A water-cooled 2.2 kW pump motor needs a housing that centres its stator, carries about 600 W of loss into the water and holds an 18 N m peak torque. From the pump adapter's face, z along the motor, it meets a 129.95 mm spigot 3 mm high, four M8 threads at (±69,±69), a stator core 130.1 mm across from z 36 to 136, and coil ends 116 mm across that reach z 158. The water runs in an 8 mm stainless tube wound left-handed at 75 mm radius, 3.5 turns of 26 mm pitch from z 42, whose tails leave downward at x ±75; a 170 mm lid with four M5 screws on a 150 mm circle closes the far end, and 1,500 motors are built a year.

Aluminium cast round the tube shrinks onto it, which gives the heat a tight joint to cross. A356 fills a gravity die well, and 1,500 a year pays for the die. Between the stator's seat and the tube lie 6 mm of metal, a short way for the heat; 7 mm cover the tube outside, which makes the barrel 172 mm.

One 130 mm bore takes both spigot and core, so a single chucking centres the stator on the shaft. The core is 0.1 mm larger, and goes in after the frame is heated. At z 136 the bore narrows to 124 mm: the shoulder stops the core, and the coil ends still pass.

The length is 166 mm, 8 beyond the coil ends. The square flange, drafted 2° for the die, is faced to 10 mm where the M8 heads sit. The lid's threads are 13 mm deep and end well short of the tube.

The part in CadQuery (millimetres):

```python
"""Motor frame. Aluminium cast round the stainless coil. One bore takes the stator and the adapter's spigot."""

import cadquery as cq

CLEAR = {3: 3.4, 4: 4.5, 5: 5.5, 6: 6.6, 8: 9}  # clearance holes
COARSE = {3: 0.5, 4: 0.7, 5: 0.8, 6: 1, 8: 1.25, 10: 1.5, 12: 1.75}
TAP_DRILL = {3: 2.5, 4: 3.3, 5: 4.2, 6: 5, 8: 6.8, 10: 8.5, 12: 10.2}
ELBOW_SEAT = 13
PUMP_Z = 240
RING_FLANGE_R = 82
FRAME_D = 172
FRAME_L = 166
FRAME_FLANGE = 10
FRAME_BOLTS = 138
LID_PCD = 150
FRAME_PARTING, FRAME_ROOT, FRAME_SEAT_R, FRAME_NECK, LID_THREAD_L, DIE_DRAFT = 12, 3, 89.5, 124, 13, 2
STATOR_D = 130
STACK_AT = 36
STACK_L = 100
COIL_R, COIL_AT, COIL_PITCH, COIL_TURNS = 75, 42, 26, 3.5
WATER_TUBE = (8, 1, 16)
RUN_Z = 122
COIL_TAIL = PUMP_Z - RUN_Z - ELBOW_SEAT


def turned(*points):
    """A profile of (radius, z) revolved about z."""
    return cq.Workplane("XZ").polyline(points).close().revolve(360, (0, 0, 0), (0, 1, 0))


def coil():
    """A left-hand helix with both tails hanging down."""
    start = cq.Plane(origin=(-COIL_R, 0, COIL_AT), xDir=(1, 0, 1), normal=(0, 1, 0))
    path = cq.Wire.makeHelix(
        COIL_PITCH, COIL_PITCH / 2, COIL_R, cq.Vector(0, 0, COIL_AT), lefthand=True
    ).rotate(cq.Vector(0, 0, 0), cq.Vector(0, 0, 1), 180)
    half_turn = cq.Workplane(start).circle(WATER_TUBE[0] / 2).sweep(path, isFrenet=True)
    tail = cq.Workplane(start).circle(WATER_TUBE[0] / 2).extrude(-COIL_TAIL)

    tube = tail
    for i in range(round(2 * COIL_TURNS)):
        turn = half_turn.rotate((0, 0, 0), (0, 0, 1), 180 * i).translate((0, 0, i * COIL_PITCH / 2))
        tube = tube.union(turn)
    return tube.union(tail.translate((2 * COIL_R, 0, COIL_TURNS * COIL_PITCH)))


def motor_frame_outside():
    barrel, collar = FRAME_D / 2, FRAME_D / 2 + FRAME_ROOT
    section = (
        cq.Sketch()
        .rect(2 * RING_FLANGE_R, 2 * RING_FLANGE_R)
        .vertices()
        .fillet(13)
        .reset()
        .circle(collar)
        .clean()
    )
    flange = (
        cq.Workplane(cq.Plane(origin=(0, 0, FRAME_PARTING), xDir=(1, 0, 0), normal=(0, 0, -1)))
        .placeSketch(section)
        .extrude(FRAME_PARTING, taper=DIE_DRAFT)
    )
    wall = (
        cq.Workplane("XZ")
        .moveTo(collar, FRAME_PARTING)
        .lineTo(0, FRAME_PARTING)
        .lineTo(0, FRAME_L)
        .lineTo(barrel, FRAME_L)
        .lineTo(barrel, FRAME_PARTING + FRAME_ROOT)
        .tangentArcPoint((FRAME_ROOT, -FRAME_ROOT))
        .close()
        .revolve(360, (0, 0, 0), (0, 1, 0))
    )
    return flange.union(wall)


FRAME_BORE = [(STATOR_D / 2 + 0.5, 0), (STATOR_D / 2, 0.8), (STATOR_D / 2, STACK_AT + STACK_L), (FRAME_NECK / 2, STACK_AT + STACK_L), (FRAME_NECK / 2, FRAME_L)]

bore = turned((0, 0), *FRAME_BORE, (0, FRAME_L))
seats = turned((FRAME_SEAT_R, FRAME_FLANGE), (FRAME_D, FRAME_FLANGE), (FRAME_D, FRAME_PARTING), (FRAME_SEAT_R, FRAME_PARTING))  # the bolts' seats
bolts = cq.Workplane("XY").rarray(FRAME_BOLTS, FRAME_BOLTS, 2, 2).circle(CLEAR[8] / 2).extrude(FRAME_FLANGE)

# blind threads, drilled two pitches deeper
lid_screws = cq.Workplane("XY", origin=(0, 0, FRAME_L)).polarArray(LID_PCD / 2, 45, 360, 4)
threads = lid_screws.circle(5 / 2).extrude(-LID_THREAD_L)
drillings = (
    cq.Workplane("XY", origin=(0, 0, FRAME_L))
    .polarArray(LID_PCD / 2, 45, 360, 4)
    .circle(TAP_DRILL[5] / 2)
    .extrude(-(LID_THREAD_L + 2 * COARSE[5]))
)

result = (
    motor_frame_outside()
    .cut(bore)
    .cut(seats)
    .cut(bolts)
    .cut(threads)
    .cut(drillings)
    .cut(coil())
)
```
